Design the lid over a drone's battery opening. It comes off at every battery change and must keep rain out. Datum: aircraft centre in the arms' plane, x left, y aft, z up.

The roof peaks at (0, −119, 122). From there it falls 15.6° to each side, 2.5° aft and 17.3° to the nose. Aft of (0, 109, 111) it falls 32°. The opening spans x = ±95.5 from y = −115.5 to 131, then narrows to ±73 at y = 160. A 2.4 mm foam strip lies from 0.5 to 4.5 mm outside its edge and should be pressed to 1.6 mm. The battery handles reach z = 106.5 out to x = ±55.5.

Rails and tongues that hook under the roof will be bonded beneath the lid. Two M4 thumb screws, square to the aft slope, hold it at (±48, 170) on 1.6 mm washers. Volume: 100 a year.

The foam must be squeezed evenly, so the lid copies the roof's facets at a constant 1.6 mm above them. That presses the strip by 0.8 mm, a third of its height. Following the roof also keeps the lid over the handles: at x = 55.5 its inner face is at about z = 108, and the handles stop at 106.5.

It is 204 mm wide, so its edge passes the foam's outer edge, 100 mm out, by 2 mm each side. Aft it runs to about y = 179, beyond the thumb screws, which get 4.5 mm holes. The front edge has a V-shaped notch in the middle and reaches furthest forward at x = ±64.

Hooks and screws hold it all round, so a 1.5 mm wall is enough. ABS sheet is vacuum-formed over a mould of the roof's shape, with rounded edges between the facets. A router trims the outline, and the lid is drilled and painted.

The part in OpenSCAD (millimetres):

```openscad
// Hatch.

$fn = 96;
ARC_STEP = 6;  // degrees per facet of the rounded edges

CLEAR_4 = 4.5;  // clearance hole
WALL = 2;

// the walls, at the crease
HALF_WIDTH = 120;
HALF_CORNER = 175;
HALF_LENGTH = 255;
CORNER_AZIMUTH = 35;
UPPER_LEANS = [9, 6, 6];  // side, corner and end walls

APEX_Y = -119;
APEX_Z = 122;
ROOF_FALL = 15.6;
SPINE_FALL = 2.5;
NOSE_FALL = 17.3;
TAIL_FALL = 32;
TAIL_Y = 109;
TAIL_Z = 111;
EDGE_R = 8;

HATCH = [[0, -122], [64, -175], [102, -128], [102, 133], [66, 180]];  // half of the hatch, in the plane of its corners
HATCH_Z = 90;
HATCH_LEAN = 6;
HATCH_WALL = 1.5;
HATCH_GAP = 1.6;
// two thumb screws
HATCH_SCREW_X = 48;
HATCH_SCREW_Y = 170;

function polar(r, angle, z = 0) = [r * cos(angle), r * sin(angle), z];

function unit(v) = v / norm(v);

// A face of the fuselage, whose normal looks toward azimuth and rises so many degrees:
// [normal, distance from the origin].
function facet(point, azimuth, rise) =
    let (normal = polar(cos(rise), azimuth, sin(rise)))
    [normal, normal * point];

function walls(side, corner, end) = concat(
    [for (a = [0, 180]) facet(polar(HALF_WIDTH, a), a, side)],
    [for (a = [CORNER_AZIMUTH, 180 - CORNER_AZIMUTH, 180 + CORNER_AZIMUTH, -CORNER_AZIMUTH])
        facet(polar(HALF_CORNER, a), a, corner)],
    [for (a = [90, 270]) facet(polar(HALF_LENGTH, a), a, end)]
);

APEX = [0, APEX_Y, APEX_Z];
// The floor comes last.
UPPER_FACETS = concat(
    walls(UPPER_LEANS[0], UPPER_LEANS[1], UPPER_LEANS[2]),
    [for (a = [0, 180]) facet(APEX, a, 90 - ROOF_FALL)],
    [
        facet(APEX, 90, 90 - SPINE_FALL),
        facet(APEX, 270, 90 - NOSE_FALL),
        facet([0, TAIL_Y, TAIL_Z], 90, 90 - TAIL_FALL),
        facet([0, 0, -90], 0, -90)
    ]
);

function inset_facets(facets, d) = [for (f = facets) [f[0], f[1] - d]];

function is_inside(p, facets) = max([for (f = facets) f[0] * p - f[1]]) < 1e-6;

// Directions from normal a up to, but without, normal b.
function arc(a, b) =
    let (n = ceil(acos(a * b) / ARC_STEP))
    [for (i = [0 : 1 : n - 1]) unit(a * (n - i) + b * i)];

// Directions over the rounded corner between three normals.
// The floor is far below the hatch, so its edges stay sharp.
function corner_directions(a, b, c) =
    c[2] < 0
        ? concat(arc(a, b), [b])
        : let (n = ceil(acos(min(a * b, b * c, c * a)) / ARC_STEP))
          concat(
              arc(a, b),
              arc(b, c),
              arc(c, a),
              [for (i = [1 : 1 : n - 2]) for (j = [1 : 1 : n - 1 - i])
                  unit(a * i + b * j + c * (n - i - j))]
          );

// The corners of the convex body behind all the facets, where three of them meet:
// [point, directions of its rounding].
function corners(facets) =
    let (n = len(facets))
    [
        for (i = [0 : n - 3])
            for (j = [i + 1 : n - 2])
                for (k = [j + 1 : n - 1])
                    let (
                        a = facets[i],
                        b = facets[j],
                        c = facets[k],
                        bc = cross(b[0], c[0]),
                        det = a[0] * bc
                    )
                    if (abs(det) > 1e-6)
                        let (p = (a[1] * bc + b[1] * cross(c[0], a[0]) + c[1] * cross(a[0], b[0])) / det)
                        if (is_inside(p, facets))
                            [p, corner_directions(a[0], b[0], c[0])]
    ];

UPPER_CORNERS = corners(inset_facets(UPPER_FACETS, EDGE_R));

function both_sides(half) = concat(
    half,
    [for (i = [len(half) - 1 : -1 : 0]) if (half[i][0] != 0) [-half[i][0], half[i][1]]]
);

// A polygon; radius rounds all its corners, inner and outer.
module outline(points, radius) {
    offset(r = radius)
        offset(r = -2 * radius)
            offset(delta = radius)
                polygon(points);
}

module hull_points(points) {
    n = len(points);
    hull()
        polyhedron(points, [for (i = [0 : 3 : n - 1]) [i, (i + 1) % n, (i + 2) % n]]);
}

// The faceted body with rounded edges, inset from the outer face.
module upper_hull(inset) {
    hull_points([
        for (corner = UPPER_CORNERS)
            for (direction = corner[1])
                corner[0] + (EDGE_R - inset) * direction
    ]);
}

module hatch_outline() {
    outline(both_sides(HATCH), 5);
}

module hatch_screws() {
    translate([0, TAIL_Y, TAIL_Z])
        rotate([-TAIL_FALL, 0, 0])
            for (s = [-1, 1])
                translate([s * HATCH_SCREW_X, (HATCH_SCREW_Y - TAIL_Y) / cos(TAIL_FALL), 0])
                    cylinder(d = CLEAR_4, h = 6 * WALL, center = true, $fn = 48);
}

module hatch() {
    difference() {
        intersection() {
            upper_hull(-HATCH_GAP - HATCH_WALL);
            translate([0, 0, HATCH_Z])
                rotate([-HATCH_LEAN, 0, 0])
                    linear_extrude(height = 80, center = true)
                        hatch_outline();
        }
        upper_hull(-HATCH_GAP);
        hatch_screws();
    }
}

hatch();
```
